This is the propeller for the two rotors of a racing quadcopter that turn anticlockwise, seen from above. We need 10,000 a year, plus whatever pilots break.

Heights are from the face it sits on.

- Seat: 9 mm across, with small notches, about 33 mm² of bearing area.
- Shaft: 5 mm, ending at 14. Its M5 thread starts at 5.5.
- Nut: 6.6 mm high with an 11 mm flange, tightened to 500 N. It must be fully engaged.
- The motor below is 28 mm across and comes up to 0.7 mm under the seat.
- The next rotor's axis is 144 mm away, with an equal propeller.

At 30,000 rpm its pitch should match a flight speed of 38 m/s. Peak thrust is 16.5 N at about 34,000 rpm. It strikes gates and grass, and should bend before it shatters.

Blades that must bend before they shatter suit polycarbonate, and their twisted shape suits moulding.

The pitch follows from the speed: 38 m/s over 500 turns a second is 76 mm. Three blades on a 127 mm circle leave 17 mm to the next disc. In plan they are 16 mm wide at 15 mm radius and 9 mm at 50. They thin from 2.8 mm at the root to 1 mm at the tip, with a 0.6 mm trailing edge so that the melt fills it. A sharper edge would save power, by my estimate 5 %. A 1.2 mm fillet eases the blade into the hub, where bending peaks.

The hub is 7 mm high, so the 6.6 mm nut ends at 13.6, inside the shaft's 14. The clamp puts 500 / 33 = 15 MPa on its underside. Three curved pockets in its top even out the walls, which would otherwise sink.

The model, in CadQuery:

```python
"""Propeller CCW."""

import math
import cadquery as cq

PROP_BORE = 5
HUB_D = 13.2
HUB_H = 7
BLADES = 3
HUB_POCKET = (4.6, 1.4, 70, 4.5)  # radius, width, arc, depth
BLADE_ROWS = [  # x, leading edge y and z, trailing edge y and z, thickness
    (2, -4.6, 4.9, 3.2, 1.6, 2.8), (5, -6.3, 5.3, 3.5, 1.3, 2.8), (10, -9.3, 6.7, 4, 0.7, 2.4), (15, -11.5, 7.5, 4.5, 0.5, 2),
    (20, -12.6, 7.8, 3.6, 0.7, 1.75), (25, -13, 7.9, 1.7, 1.6, 1.55), (30, -13.1, 7.9, 0, 2.7, 1.4), (35, -12.9, 7.9, -1.2, 3.8, 1.3),
    (40, -12.5, 7.8, -1.8, 4.5, 1.2), (45, -11.8, 7.7, -1.9, 5, 1.15), (50, -10.8, 7.5, -1.7, 5.3, 1.1), (55, -9.2, 7.2, -1.5, 5.5, 1.05),
    (58, -7.8, 6.9, -1.3, 5.5, 1), (61, -5.6, 6.5, -1, 5.5, 1), (63.5, -2.4, 5.9, -0.4, 5.5, 1)]
NOSE_LAND, CAMBER, ROOT_FILLET, HUB_SECTOR_AT = 0.3, 0.05, 1.2, -70  # the land is a share of the thickness
TRAILING_LAND = 0.6
DRAFT = 1.5


def evened(rows, count):
    """Rows at even steps along the shape, on curves that never overshoot the given ones."""
    steps = [math.hypot(b[0] - a[0], 0.7 * max(abs(v - u) for u, v in zip(a[1:], b[1:]))) for a, b in zip(rows, rows[1:])]
    rates = [[(v - u) / h for u, v in zip(a, b)] for a, b, h in zip(rows, rows[1:], steps)]
    slopes = [rates[0], *([2 * p * q / (p + q) if p * q > 0 else 0 for p, q in zip(a, b)] for a, b in zip(rates, rates[1:])), rates[-1]]
    out = []
    for i in range(count):
        along, k = i * sum(steps) / (count - 1), 0
        while k < len(steps) - 1 and along > steps[k]:
            along, k = along - steps[k], k + 1
        t, h = along / steps[k], steps[k]
        out.append([(1 + 2 * t) * (1 - t) ** 2 * a + t * (1 - t) ** 2 * h * p + t * t * (3 - 2 * t) * b + t * t * (t - 1) * h * q
                    for a, b, p, q in zip(rows[k], rows[k + 1], slopes[k], slopes[k + 1])])
    return out


def blade_line(row, side):
    """Control points of a blade section's upper (1), middle (0) or lower (-1) line."""
    x, lead_y, lead_z, trail_y, trail_z, thick = row
    arch, swell = 1.6 * CAMBER * (trail_y - lead_y), thick - TRAILING_LAND
    poles = [(0, 0, NOSE_LAND * thick), (0.03, 0.2, TRAILING_LAND + 1.6 * swell), (0.35, 1.1, TRAILING_LAND + 1.1 * swell), (0.75, 0.6, TRAILING_LAND + 0.8 * swell), (1, 0, TRAILING_LAND)]
    return [cq.Vector(x, lead_y + s * (trail_y - lead_y), lead_z + s * (trail_z - lead_z) + a * arch + side * t / 2) for s, a, t in poles]


BLADE_STATIONS = evened(BLADE_ROWS, 22)


def polar(r, angle):
    """Point at a radius and an angle in degrees."""
    return (r * math.cos(math.radians(angle)), r * math.sin(math.radians(angle)))


def make_propeller_cw():
    """Turns clockwise, seen from above."""
    sections = []
    for row in BLADE_STATIONS:
        upper, lower = blade_line(row, 1), blade_line(row, -1)
        sections.append(cq.Wire.assembleEdges([
            cq.Edge.makeBezier(upper), cq.Edge.makeLine(upper[-1], lower[-1]),
            cq.Edge.makeBezier(lower[::-1]), cq.Edge.makeLine(lower[0], upper[0])]))
    spare = 1.5
    # one blade, blended into its share of the hub
    sector = (
        cq.Workplane("XZ")
        .polyline([(0, -spare), (HUB_D / 2, -spare), (HUB_D / 2 - 0.1, HUB_H + spare), (0, HUB_H + spare)])
        .close()
        .revolve(360 / BLADES, (0, 0, 0), (0, 1, 0))
        .rotate((0, 0, 0), (0, 0, 1), HUB_SECTOR_AT)
        .union(cq.Workplane(obj=cq.Solid.makeLoft(sections)))
    )
    root = sector.faces("%CONE").val().innerWires()[0]
    sector = sector.newObject(root.Edges()).fillet(ROOT_FILLET)
    sector = sector.cut(
        cq.Workplane("XY")
        .pushPoints([(0, 0, -spare), (0, 0, HUB_H)])
        .cylinder(spare, HUB_D / 2 + ROOT_FILLET, centered=(True, True, False))
    )

    others = [sector.val().rotate((0, 0, 0), (0, 0, 1), k * 360 / BLADES) for k in range(1, BLADES)]
    prop = sector.union(cq.Workplane("XY").newObject(others))
    prop = prop.cut(cq.Workplane(obj=cq.Solid.makeCone(PROP_BORE / 2 + 0.05, PROP_BORE / 2 + 0.12, HUB_H)))

    radius, width, arc, depth = HUB_POCKET
    inner, outer = radius - width / 2, radius + width / 2
    start, end = 60 - arc / 2, 60 + arc / 2
    pocket = (
        cq.Workplane("XY")
        .workplane(offset=HUB_H)
        .moveTo(*polar(outer, start))
        .threePointArc(polar(outer, 60), polar(outer, end))
        .tangentArcPoint(polar(inner, end), relative=False)
        .threePointArc(polar(inner, 60), polar(inner, start))
        .tangentArcPoint(polar(outer, start), relative=False)
        .close()
        .extrude(-depth, taper=DRAFT / 2)
    )
    for k in range(BLADES):
        prop = prop.cut(pocket.rotate((0, 0, 0), (0, 0, 1), k * 360 / BLADES))
    return prop


result = make_propeller_cw().mirror("XZ")
```
